The crossbar is the back of a tilting cradle and carries a motorised roll stage on its front. Datum: the roll axis.

- Two cradle arms, inner faces 220 mm apart, 56 mm wide. Each is held by two M5 screws 36 mm apart and two 4 mm dowels 22 mm apart, in line, 7.5 mm behind the front face. One arm is driven about the tilt axis; the other turns freely in a bearing.
- Front: an adapter plate with a 42 mm spigot 2.5 mm long and M5 screws 54 mm apart along the bar, 46 mm across.
- Back: a slip ring with a 44 mm flange, three M3 screws on a 35 mm circle and an 18 mm boss 2 mm long. Its 8 mm rotor stub reaches 13 mm past the flange, and wires run on to the front.
- Load at mid-span: 62 N in any direction, 22 N m about the roll axis, and 7 N m of twist along the bar from the overhung payload.
- Quantity: 40 a year.

I mill this from 6061 flat bar, 220 × 56 × 15 mm. The width matches the arms. The thickness comes from the end screws: an M5 thread at mid-thickness has 5 mm of metal on each side.

Strength is ample. With the stage facing up, 62 × 220 / 4 = 3400 N mm acts at the centre, where the bar is 12 mm thick round an 18 mm hole. That section has about 900 mm³, so the stress is under 4 MPa. The free arm can't hold twist, so I count all of it on the driven arm's side: 7000 / (0.28 × 56 × 15²) = 2 MPa.

On the front, a 42 mm recess 3 mm deep centres the adapter and leaves 0.5 mm under its spigot. An 18.2 mm hole runs on to the back, where it centres the slip ring's boss and lets stub and wires through.

The M3 holes are 7.5 mm deep from the back and stop 4.5 mm short of the recess. The adapter's M5 threads go right through.

The part in CadQuery (millimetres):

```python
"""Crossbar."""

import cadquery as cq

LEAD_IN = 0.5  # chamfer on seats and spigots
METRIC = {3: (0.5, 2.5), 5: (0.8, 4.2)}  # pitch and core, ISO 261
DOWEL_D = 4
DOWEL_HOLE = 6.2
RECESS_H = 3
SEAT_SCREWS = (54, 46)  # the M5 pattern that takes an adapter plate or the idler cap
IDLER_BEARING = (20, 42, 12)  # 6004, free to float in the upright
SEAT_D = IDLER_BEARING[1]
CRADLE_W = 250
CRADLE_H = 56
CRADLE_T = 15
ARM_SCREWS = 36
CROSSBAR_L = CRADLE_W - 2 * CRADLE_T
ARM_DOWELS = 22
RING_PCD = 35
RING_BOSS = 18
RING_SEAT = RING_BOSS + 0.2  # centres the slip ring in the crossbar


def tapped(points, m, thread):
    """Blind holes are drilled three pitches deeper than their thread."""
    pitch, core = METRIC[m]
    return points.cboreHole(core, m, thread, thread + 3 * pitch)


def dowelled(points):
    return points.cboreHole(DOWEL_D - 0.2, DOWEL_D, DOWEL_HOLE, DOWEL_HOLE + 1)


# slip ring seat and the recess above it
seat_r, ring_r, recess_z = SEAT_D / 2, RING_SEAT / 2, CRADLE_T - RECESS_H
bore = (
    cq.Workplane("XZ")
    .polyline([
        (0, 0),
        (ring_r + LEAD_IN, 0),
        (ring_r, LEAD_IN),
        (ring_r, recess_z - LEAD_IN),
        (ring_r + LEAD_IN, recess_z),
        (seat_r, recess_z),
        (seat_r, CRADLE_T - LEAD_IN),
        (seat_r + LEAD_IN, CRADLE_T),
        (0, CRADLE_T),
    ])
    .close()
    .revolve(360, (0, 0, 0), (0, 1, 0))
)

bar = (
    cq.Workplane("XY")
    .box(CROSSBAR_L, CRADLE_H, CRADLE_T, centered=(True, True, False))
    .faces("|Z").edges().chamfer(LEAD_IN)
    .cut(bore)
)

# adapter plate
bar = bar.faces(">Z").workplane(origin=(0, 0, 0)).rarray(*SEAT_SCREWS, 2, 2).hole(5)

# slip ring flange
bar = tapped(bar.faces("<Z").workplane(origin=(0, 0, 0)).polarArray(RING_PCD / 2, -90, 360, 3), 3, 6)

# arms
for end in (">X", "<X"):
    bar = tapped(bar.faces(end).workplane(origin=(0, 0, CRADLE_T / 2)).rarray(ARM_SCREWS, 1, 2, 1), 5, 14)
    bar = dowelled(bar.faces(end).workplane(origin=(0, 0, CRADLE_T / 2)).rarray(ARM_DOWELS, 1, 2, 1))

result = bar
```
